In a micro servo's gear train this double gear turns loose on a 1.4 mm steel shaft, takes its drive from one side and returns it, slower, to the same side. Both neighbours turn on an axis 5.6 mm away. The driver has 10 teeth of module 0.2 (shift 0.4, tip diameter 2.55 mm) and must turn 4.6 times as fast. The driven wheel has 33 teeth of module 0.25 (shift 0.15, tip diameter 8.92 mm), must turn 3.3 times slower, and lies 1.35 to 2.85 mm above the ring that this gear rests on, with the driver's full teeth up to 1.05. The output gear's underside is at 3.15 mm, and its downward thrust passes through this piece to the ring, which is 3.2 mm across inside and 5.2 mm outside. Side walls stand 9.78 mm apart. Torque is 17 mN m at stall and a third of that for long periods, in dry to damp air. Make 200,000 a year.

The two ratios fix 46 teeth on the wheel and 10 on the pinion. At module 0.2 the wheel is 9.44 mm across, which clears the walls by 0.17 mm a side. It is 1.0 mm wide, which leaves 0.3 mm under the wheel above. The pinion runs up to 0.05 mm below the output gear, so thrust goes straight down through the hub; the whole gear is 3.05 mm long with 0.05 mm of end play below.

I injection mould wheel and pinion in one shot of acetal, to the drawn sizes, because acetal hardly swells in room air. The bore has 0.03 mm of play. Three gates sit in wells 0.25 mm deep, which sink their stubs, and three of them keep the wheel round. A lead-in on the pinion's teeth helps the next gear drop on.

Strength is the weak point, and it decides the material: I estimate 56 MPa at stall. Nylon 6 yields at 80 dry but 50 damp, so in damp air a nylon gear would fail the stall load, 12% over yield. Acetal yields at about 65 dry or damp, which puts stall 14% under yield. That is a thin margin on an estimate, so stall tests in damp air must confirm it.

The model, in CadQuery:

```python
"""Second gear, moulded in acetal to these sizes. z = 0 is its underside, 0.05 mm above the ring it rests on; its neighbours' axis lies toward -x."""

import math
import cadquery as cq

LEAD_IN = 0.2
WELL = 15.3
AXES_APART = 5.6  # this gear's shaft and its neighbours' axis
STAGE_2 = (0.2, AXES_APART, (10, 0.4, 2.55), (46, -0.47, 9.44))
STAGE_3 = (0.25, AXES_APART, (10, 0.85, 3.3), (33, 0.15, 8.92))
PRESSURE_ANGLE = 20
TOOTH_THINNING, ROOT_ROUND = 0.05, 0.35  # in modules: taken off each tooth, and the height of the round root
TIP_CLEARANCE, TOOTH_LEAD_IN = 0.05, 0.25
END_PLAY = 0.05  # at each thrust face, three to a stack
WHEEL_GAP, DECK_GAP = 0.3, 0.2  # between wheels that overlap, and under the first: more than they can float and tilt
FACE_1 = 0.6
FACE_2 = 1.0
FACE_3 = 1.5
GEAR_1_Z = WELL + DECK_GAP
GEAR_2_Z = GEAR_1_Z + FACE_1 + WHEEL_GAP
GEAR_3_Z = GEAR_2_Z + FACE_2 + WHEEL_GAP
OUTPUT_Z = GEAR_3_Z + FACE_3 + WHEEL_GAP
RUN_FIT = 0.03
GATES, GATE_R, GATE_WELL_D, GATE_WELL_DEPTH = 3, 3.1, 0.9, 0.25  # wells that sink the gates' stubs
POT_SHAFT_D = 1.4


def polar(radius, degrees):
    return radius * math.cos(math.radians(degrees)), radius * math.sin(math.radians(degrees))


GATE_PLACES = [polar(GATE_R, 360 * k / GATES) for k in range(GATES)]


def gear_outline(module, centres, gear, mate, first_tooth):
    """Involute spur teeth with round roots that clear the mate's tips; one tooth is centred on the angle first_tooth."""
    teeth, shift, tip_d = gear
    alpha = math.radians(PRESSURE_ANGLE)
    base_r = module * teeth / 2 * math.cos(alpha)
    tip_r = tip_d / 2
    root_r = centres - mate[2] / 2 - TIP_CLEARANCE
    foot_r = root_r + ROOT_ROUND * module
    start_r = max(base_r, foot_r)
    half_at_base = (math.pi / 2 + 2 * shift * math.tan(alpha) - TOOTH_THINNING) / teeth + math.tan(alpha) - alpha

    def half_angle(radius):
        roll = math.acos(min(base_r / radius, 1))
        return math.degrees(half_at_base - math.tan(roll) + roll)

    radii = [start_r + (tip_r - start_r) * share for share in (0, 0.15, 0.4, 0.7, 1)]
    pitch, foot = 360 / teeth, half_angle(start_r)
    outline = cq.Workplane("XY").moveTo(*polar(foot_r, first_tooth - foot))
    for k in range(teeth):
        mid = first_tooth + k * pitch
        if start_r > foot_r:
            outline = outline.lineTo(*polar(start_r, mid - foot))
        outline = (
            outline.spline([polar(r, mid - half_angle(r)) for r in radii])
            .threePointArc(polar(tip_r, mid), polar(tip_r, mid + half_angle(tip_r)))
            .spline([polar(r, mid + half_angle(r)) for r in reversed(radii)])
        )
        if start_r > foot_r:
            outline = outline.lineTo(*polar(foot_r, mid + foot))
        outline = outline.threePointArc(polar(root_r, mid + pitch / 2), polar(foot_r, mid + pitch - foot))
    return outline.close()


def pinion_outline(stage, mate_at):
    """The stage's pinion, with a tooth toward its wheel."""
    module, centres, pinion, wheel = stage
    return gear_outline(module, centres, pinion, wheel, mate_at)


def wheel_outline(stage, mate_at):
    """The stage's wheel, with a gap toward its pinion."""
    module, centres, pinion, wheel = stage
    return gear_outline(module, centres, wheel, pinion, mate_at + 180 / wheel[0])


wheel = wheel_outline(STAGE_2, 180)
face = FACE_2
pinion = pinion_outline(STAGE_3, 180)
height = OUTPUT_Z - END_PLAY - GEAR_2_Z
bore = POT_SHAFT_D + RUN_FIT
tip_r = STAGE_3[2][2] / 2

# lead-in on the pinion's teeth, above the mesh
tooth_lead_in = (
    cq.Workplane("XZ")
    .polyline([
        (tip_r - 2 * TOOTH_LEAD_IN, height + TOOTH_LEAD_IN),
        (tip_r + TOOTH_LEAD_IN, height - 2 * TOOTH_LEAD_IN),
        (tip_r + TOOTH_LEAD_IN, height + TOOTH_LEAD_IN),
    ])
    .close()
    .revolve(360, (0, 0, 0), (0, 1, 0))
)
gate_wells = cq.Workplane("XY").pushPoints(GATE_PLACES).circle(GATE_WELL_D / 2).extrude(GATE_WELL_DEPTH)

gear = (
    wheel.extrude(face)
    .union(pinion.extrude(height))
    .cut(tooth_lead_in)
    .cut(cq.Workplane("XY").circle(bore / 2).extrude(height))
    .faces("<Z")
    .edges(cq.selectors.NearestToPointSelector((0, 0, 0)))
    .chamfer(LEAD_IN)
    .cut(gate_wells)
)

result = gear
```
